I need the axle that carries a golf trolley's small front wheel on a single arm. Measure from the arm's wheel-side face.

Toward the wheel: a spherical washer (bore 10.5, outside 21) has its flat back at 1.9 mm. The wheel's two 10 x 22 x 6 bearings, with a spacer between them, fill 8 to 40.3 mm, and a 4 mm spacer follows. Whatever touches the first inner ring must stay under 13.8 across.

Through the arm: the hole is 11 mm, two set screws bear on the axle 12 mm in, and the far washer's flat back is at 24.1 mm. The axle swings 1° each way for tracking.

M10 cap nuts, threaded 12 mm deep, close both ends. A kerb puts 350 N on the wheel, 24 mm from the face. It works in mud and rain. 1,500 a year.

Everything here lies on one axis, so I turn it from 303 stainless bar, which cuts freely and needs no coating in the wet.

Both ends are 10 mm journals, to suit the bearings and the nuts. Between them is a collar 18 across and 3 thick that bears on the spherical washer's flat back. From there a 13.5 mm step runs to the first bearing. It touches only the inner ring, and it holds the wheel 8 mm off the arm.

At worst the set screws, not the washers, take the kerb load: 350 N x 36 mm = 12.6 N m, or 128 MPa in 10 mm, which 303 still bears.

Each end has 13 mm of M10 thread. The ends reach 10.9 and 9.7 mm into their nuts, so neither touches the bottom of its 12 mm thread before it clamps.

The model, in CadQuery:

```python
"""Stub axle. z = 0 is the arm's wheel-side face; the wheel lies toward -Z."""

import math
import cadquery as cq


def sin(angle):
    return math.sin(math.radians(angle))


def tan(angle):
    return math.tan(math.radians(angle))


FRONT_HUB_HALF = 16
NOSE_BOSS_OUT = 30
ARM_STEP = 6
ARM_Y = ARM_STEP - NOSE_BOSS_OUT
STUB_D = 10
STUB_OUT = 35
STUB_IN = 54
SPACER_D = 13.5
BALL_WASHER = (21, 10.5, 4)
BALL_R = 15
BALL_SEAT = 18.5
BALL_CENTRE = BALL_SEAT / 2 / tan(59) - BALL_R / sin(59)  # from the mouth of its seat
BALL_BACK = BALL_CENTRE + math.sqrt(BALL_R ** 2 - (BALL_WASHER[1] / 2) ** 2) - BALL_WASHER[2]
STUB_COLLAR = -ARM_Y - FRONT_HUB_HALF
STUB_OUTSIDE = [
    (4, -STUB_IN),
    (STUB_D / 2, 1 - STUB_IN),
    (STUB_D / 2, -STUB_COLLAR),
    (SPACER_D / 2, -STUB_COLLAR),
    (SPACER_D / 2, BALL_BACK - 3),
    (9, BALL_BACK - 3),
    (9, BALL_BACK),
    (STUB_D / 2, BALL_BACK),
    (STUB_D / 2, STUB_OUT - 1),
    (4, STUB_OUT),
]

result = (
    cq.Workplane("XZ")
    .polyline([(0, -STUB_IN), *STUB_OUTSIDE, (0, STUB_OUT)])
    .close()
    .revolve(360, (0, 0), (0, 1))
)
```
